A thin ball bearing steadies one side of a robot's wrist in its fork. This part holds the bearing's outer ring in the fork when the arm brakes sideways, about 200 N.
- The fork's outer face has a round recess, 102 mm across and 2 mm deep. The bearing, 70 × 86 × 8 mm, lies flush with the recess floor.
- The outer ring's face runs from 81 to 86 mm diameter; the inner ring, up to 75 mm, turns with the wrist.
- Six tapped M3 holes in the recess floor, evenly spaced on a 94 mm circle.
- A toothed belt runs across the joint, 6 mm out from the fork's face.
- It must come off for bearing changes. One per robot, 4,000 a year, behind a closed cover.

200 N on six screws is a light load, so a flat ring of zinc-plated DC01 sheet is enough, and a laser cuts it without tooling.

Its 2 mm thickness fills the recess exactly, which puts the ring level with the fork's face. Low button heads then stand only 1.7 mm proud, well under the belt at 6 mm.

The 82 mm bore laps the outer ring by 2 mm all round and leaves more than 3 mm to the turning inner ring. A smaller bore would gain little grip and come closer to the moving part. The outside is 101.4 mm, 0.3 mm clear all round, so the ring drops into the recess without fitting. Six 3.4 mm holes match the threads and leave 2 mm of metal to the outer edge.

The model, in build123d:

```python
"""Bearing retainer."""

import math
from build123d import *

def polar(r, angle):
    return r * math.cos(math.radians(angle)), r * math.sin(math.radians(angle))


def ring(circle, count, start=None):
    """A bolt circle; it straddles x unless it starts elsewhere."""
    return [polar(circle / 2, (180 / count if start is None else start) + 360 * k / count) for k in range(count)]


METRIC = {3: (0.5, 3.4, 5.5, 2.5, 6), 4: (0.7, 4.5, 7, 3, 8), 5: (0.8, 5.5, 8.5, 4, 10), 6: (1, 6.6, 10, 5, 11), 8: (1.25, 9, 13, 6, 15), 10: (1.5, 11, 16, 8, 18), 12: (1.75, 13.5, 18, 10, 20)}
RETAINER_HOLES = ring(94, 6)
RETAINER_THICKNESS = 2
RETAINER_RING = (101.4, 82, RETAINER_HOLES)


def flat_ring(outside, inside, holes):
    with BuildSketch() as blank:
        Circle(outside / 2)
        Circle(inside / 2, mode=Mode.SUBTRACT)
        with Locations(*holes):
            Circle(METRIC[3][1] / 2, mode=Mode.SUBTRACT)
    return blank.sketch


with BuildPart() as retainer:
    extrude(flat_ring(*RETAINER_RING), amount=RETAINER_THICKNESS)

result = retainer.part
```
